Design the drive wheel of a 6.7 kg robotic mower. Datum: the axle, at the wheel's middle plane.

It rolls at 180 mm diameter on wet grass and slopes of 15 degrees, takes up to 3 Nm, and may carry the whole weight of 66 N alone. It must grip the same in both directions.

A steel hub brings the torque: a hexagon 14.09 mm across flats, from 9 mm inboard to 4 mm outboard, with a 22 mm flange against the wheel's inboard side. The axle's seal housing, 24 mm across, ends 17 mm inboard. A trim cap of 154 mm diameter covers the outboard side. Its four posts end 2 mm outboard of the middle plane, 58 mm from the axle at 50, 130, 230 and 310 degrees, and take 3.5 mm screws from inboard. The arch leaves a radius of 93 mm. 120,000 a year.

Grip comes from lugs, and a mould forms them for nothing, so the wheel is one piece of glass-filled polypropylene without a tyre. Two rows of 24 lugs are staggered by half a pitch, so one meets the ground every 7.5 degrees. The mould parts between the rows, and each half draws its own.

The lugs stand 9.5 mm above the rim and narrow to 2 mm. All of 3 Nm on one lug is 33 N at its tip, about 4 MPa where it starts to flare.

A 4 mm web carries the rim. Twelve ribs stiffen it on the inboard side, shallow at the hub, where its flange seats, and 14 mm deep from a radius of 40 mm outward. The outboard side stays open for the cap. The socket is 14 mm across flats, so the hub goes in with a press of 0.09 mm.

CAD program (build123d, mm):

```python
"""Wheel."""

import math
from build123d import *

PIN_DRAFT = 0.6
CLEAR = {2.9: 3.3, 3.5: 4.0, 4.2: 4.7}
WHEEL_R = 90
WHEEL_W = 38
RIM_R = 80.5
LUGS = 24
CAP_R = 77
CAP_SCREW_R = 58
WEB_T = 4
HUB_AF = 14
HUB_FROM = -12
HUB_TO = 4
HUB_FLANGE = 3


def tan(degrees):
    return math.tan(math.radians(degrees))


def polar(radius, degrees):
    return radius * math.cos(math.radians(degrees)), radius * math.sin(math.radians(degrees))


def outline(corners):
    """A closed wire through corners (x, y, z, radius)."""
    points, turns = [Vector(c[:3]) for c in corners], []
    for k, p in enumerate(points):
        a, b, r = (points[k - 1] - p).normalized(), (points[(k + 1) % len(points)] - p).normalized(), corners[k][3]
        half = math.acos(max(a.dot(b), -1)) / 2
        turns.append((p + a * (r / math.tan(half)), p + (a + b).normalized() * (r / math.sin(half) - r), p + b * (r / math.tan(half))) if r else (p,))
    edges = []
    for turn, following in zip(turns, turns[1:] + turns[:1]):
        edges += [Edge.make_three_point_arc(*turn)] if len(turn) > 1 else []
        edges.append(Edge.make_line(turn[-1], following[0]))
    return Wire(edges)


def inset(corners, by):
    """The outline moved inward."""
    way = math.copysign(1, sum(a[0] * b[1] - b[0] * a[1] for a, b in zip(corners, corners[1:] + corners[:1])))
    moved = []
    for k, (x, y, r) in enumerate(corners):
        a = (Vector(x, y) - Vector(corners[k - 1][:2])).normalized()
        b = (Vector(corners[(k + 1) % len(corners)][:2]) - Vector(x, y)).normalized()
        shift = way * by / (1 + a.dot(b))
        moved.append((x - (a.Y + b.Y) * shift, y + (a.X + b.X) * shift, r and max(r - by * way * math.copysign(1, a.cross(b).Z), 0.5)))
    return moved


def ring(corners, z, on=Plane.XY):
    return outline([(*on.from_local_coords((x, y, z)), r) for x, y, r in corners])


def skin(*wires):
    return Solid.make_loft(wires, ruled=True)


def prism(corners, z0, z1, draft=0.0, on=Plane.XY):
    """The outline drawn from z0 to z1, narrowing by its draft."""
    if not draft:
        return Solid.extrude(Face(ring(corners, z0, on)), on.z_dir * (z1 - z0))
    return skin(ring(corners, z0, on), ring(inset(corners, abs(z1 - z0) * tan(draft)), z1, on))


def rib(a, b, root, tip, t=1.6, on=Plane.XY):
    """A drafted rib from a to b, t thick at its tip."""
    a, b = Vector(a), Vector(b)
    n = Vector(0, 0, 1).cross(b - a).normalized() * (t / 2)
    return prism([(p.X, p.Y, 0) for p in (a + n, b + n, b - n, a - n)], tip, root, -PIN_DRAFT, on)


def web_rib(section, t):
    """A drafted rib along x with that section (x, z); its first corner is at its root."""
    xs, root = [x for x, _ in section], section[0][1]
    tip = max((z for _, z in section), key=lambda z: abs(z - root))
    over = math.copysign(1, tip - root)
    return within(rib((min(xs) - 1, 0), (max(xs) + 1, 0), root - over, tip + over, t), prism([(x, z, 0) for x, z in section], -2 * t, 2 * t, on=ASTERN))


def turned(profile, x=0.0, y=0.0, on=Plane.XY):
    """A solid of revolution from its section (r, z) or (r, z, radius)."""
    section = outline([(*on.from_local_coords((x + p[0], y, p[1])), p[2] if len(p) > 2 else 0) for p in profile])
    return Solid.revolve(Face(section), 360, Axis(on.from_local_coords((x, y, 0)), on.z_dir))


def whole(shapes):
    return Compound(shapes.solids() if not isinstance(shapes, list) else [s for shape in shapes for s in shape.solids()])


def within(shape, limit):
    return whole(shape.intersect(limit))


ASTERN = Plane.XZ


def cap_screws():
    return [polar(CAP_SCREW_R, a) for a in (50, 130, 230, 310)]


half, web = WHEEL_W / 2, WEB_T / 2
lug = [(RIM_R - 1.2, -3.4), (RIM_R + 2.6, -2.1), (WHEEL_R, -1), (WHEEL_R, 1), (RIM_R + 2.6, 2.1), (RIM_R - 1.2, 3.4)]
with BuildPart() as wheel:
    add(turned([(0, HUB_FROM + HUB_FLANGE), (11, HUB_FROM + HUB_FLANGE), (11.2, -web), (CAP_R + 0.2, -web), (CAP_R + 0.6, -half), (RIM_R, -half), (RIM_R + 0.6, -1.2), (RIM_R + 2, -1),
                (RIM_R + 2, 1), (RIM_R + 0.6, 1.2), (RIM_R, half), (CAP_R + 0.6, half), (CAP_R + 0.2, web), (11.1, web), (11, HUB_TO), (0, HUB_TO)]))
    # Two staggered rows of lugs
    for row, start in ((1, 180 / LUGS), (-1, 0)):
        with BuildSketch():
            with PolarLocations(0, LUGS, start):
                Polygon(*lug, align=None)
        extrude(amount=half - 0.2, dir=(0, 0, row), taper=PIN_DRAFT)
    # Spoke ribs, the hub's socket and the cap's screw holes
    with PolarLocations(0, 12):
        add(web_rib([(10, -1), (10, -8), (14, -8), (40, -16), (CAP_R + 1.5, -16), (CAP_R + 1.5, -1)], 2.4))
    add(turned([(44.5, -1), (44.7, -15), (47.1, -15), (47.3, -1)]))
    with BuildSketch():
        RegularPolygon(HUB_AF / 2, 6, major_radius=False)
        with Locations(*cap_screws()):
            Circle(CLEAR[3.5] / 2)
    extrude(amount=half, both=True, mode=Mode.SUBTRACT)

result = wheel.part
```
